- Joins a plug-in landing leg to the side of a drone's chassis.
- Datum: the chassis' vertical side face, at its lower edge, midway between the screws. Sizes in mm.
- The chassis face is 27 high. It has four M4 threads, 10 fore and aft, 4.5 and 17.5 up.
- The leg ends in a 17.94 mm metal spigot, 24 long. Its shoulder is centred 20.3 out and 30.4 down, and its axis leans 25° from vertical, foot outward.
- A 3 x 24 cross pin, fore and aft, sits 2.5 above the shoulder and sets the leg's direction.
- An M6 sprung plunger with a 3 mm pin enters a hole in the spigot, 8 above the shoulder on the inboard side.
- Landing load at the foot, 126 out and 268 down: 93 N up and 30 N outward.
- The leg is changed by hand, outdoors, in rain and grit.
- 200 a year.

The landing load makes 93 x 0.106 + 30 x 0.238 = 17 N m at the spigot's shoulder. Spread along a spigot 18 mm thick and 24 mm deep, it presses the bore with 6 x 17,000 / (18 x 24²) = 10 MPa at its ends. Sintered PA12 bears that, and it takes the leaning, swelling shape without a mould.

The body grows from 33 x 35 mm at the mouth towards the chassis, where it is cut flat. The wall round the bore is about 7 mm thick at the mouth, but the flat cut leaves only 1.6 mm inboard of the reamed bore's top end. A landing presses the spigot's tip against that spot, so it needs a load test. The bore is reamed to 18.03 mm after printing, since a sintered hole is too rough for a close fit. It is printed at 17.6 mm, because a bore printed at its finished size would leave the reamer nothing to cut.

A slot across the mouth takes the cross pin. The plunger screws into a heat-set insert, because it would wear a thread in nylon. The insert's hole is 8 mm wide, because a 7 mm hole would be about 1 mm too narrow for an M6 insert. The flat cut thins the nylon beside it to 0.4 mm at the outer rim, though 2 mm deeper it is 2.2 mm thick. The rim may bulge as the insert goes in, and is then trimmed flush. The M4 heads sit on washers in counterbores, with 5.2 mm of nylon beneath. The lower screws carry the most, about 500 N each, which presses the nylon with about 10 MPa.

CAD program (CadQuery, mm):

```python
"""Leg socket."""

import math
import cadquery as cq

PLUNGER_D = 6
KEEL_TOP = 295
KEEL_HALF = 72
SKID_X = 198
SKID_Z = 11
LEG_LEAN = 25
FERRULE_AT = 230
FERRULE_LONG = 20
SPIGOT_D = 18
SPIGOT_LONG = 24
CROSS_PIN_Z = 2.5
LEG_CATCH_Z = 8
LEG_CATCH_SEAT = 16.4
LEG_SCREWS, LEG_SCREW_SEAT = [(10, 285.5), (10, 272.5)], 5.2  # y, z


def both(points):
    """The points and their mirror images across x = 0."""
    return [(side * p[0], *p[1:]) for p in points for side in (1, -1)]


def oblong(wide, high, r, z):
    """A rounded rectangle's wire at a height."""
    x, y = wide / 2, high / 2
    dip = r * (1 - math.sqrt(0.5))
    return (
        cq.Workplane("XY", origin=(0, 0, z))
        .moveTo(-x, r - y)
        .threePointArc((dip - x, dip - y), (r - x, -y))
        .lineTo(x - r, -y)
        .threePointArc((x - dip, dip - y), (x, r - y))
        .lineTo(x, y - r)
        .threePointArc((x - dip, y - dip), (x - r, y))
        .lineTo(r - x, y)
        .threePointArc((dip - x, y - dip), (-x, y - r))
        .close()
        .val()
    )


def leg_frame():
    """The leg's place in the drone, whose origin is on the floor, midway between the legs. Z runs up the leg from 11 above the floor; X points outward."""
    return cq.Location((SKID_X, 0, SKID_Z)) * cq.Location((0, 0, 0), (0, 1, 0), -LEG_LEAN)


def make_leg_socket():
    """The origin is the middle of the spigot's shoulder, 20.3 out and 30.4 down from the brief's datum. Z runs up the spigot's leaning axis; X points outward."""
    back = (leg_frame() * cq.Location((0, 0, FERRULE_AT + FERRULE_LONG))).inverse
    level = cq.Plane(back)
    across = cq.Plane(level.origin, level.yDir, level.xDir)  # sketch in (y, z), heights along +x
    bore = SPIGOT_D / 2 - 0.2  # printed 17.6 wide, to be reamed to 18.03

    body = cq.Solid.makeLoft(
        [oblong(33, 35, 15.5, 0), oblong(33.6, 37, 15, 16), oblong(35, 44, 13.5, 40), oblong(37, 56, 12, 75)]
    )
    keel_side = cq.Workplane(across).center(0, 265).rect(80, 130).extrude(KEEL_HALF)
    keel_top = (
        cq.Workplane(level)
        .workplane(offset=KEEL_TOP - 3)
        .center(80, 0)
        .rect(80, 80)
        .extrude(330 - (KEEL_TOP - 3))
    )
    spigot = (
        cq.Workplane("XZ")
        .polyline([(0, 0), (bore + 0.8, 0), (bore, 0.8), (bore, SPIGOT_LONG + 1), (0, SPIGOT_LONG + 1)])
        .close()
        .revolve(360, (0, 0, 0), (0, 1, 0))
    )
    # the cross pin lies in it and sets the leg's direction
    cross_pin = cq.Workplane("XY").box(3.2, 25, CROSS_PIN_Z + 2, centered=(True, True, False))
    screws = (
        cq.Workplane(across)
        .workplane(offset=KEEL_HALF)
        .pushPoints(both(LEG_SCREWS))
        .circle(4.4 / 2)
        .extrude(110 - KEEL_HALF)
    )
    screw_heads = (
        cq.Workplane(across)
        .workplane(offset=KEEL_HALF + LEG_SCREW_SEAT)
        .pushPoints(both(LEG_SCREWS))
        .circle(9.4 / 2)
        .extrude(110 - KEEL_HALF - LEG_SCREW_SEAT)
    )
    # for the plunger's heat-set insert
    catch = cq.Workplane("YZ", origin=(0, 0, LEG_CATCH_Z)).circle((PLUNGER_D + 2) / 2).extrude(-LEG_CATCH_SEAT)
    catch_seat = (
        cq.Workplane("YZ", origin=(-LEG_CATCH_SEAT, 0, LEG_CATCH_Z))
        .circle(10.5 / 2)
        .extrude(LEG_CATCH_SEAT - 22)
    )

    return (
        cq.Workplane(obj=body)
        .cut(keel_side)
        .cut(keel_top)
        .cut(spigot)
        .cut(cross_pin)
        .cut(screws)
        .cut(screw_heads)
        .cut(catch)
        .cut(catch_seat)
    )


result = make_leg_socket()
```
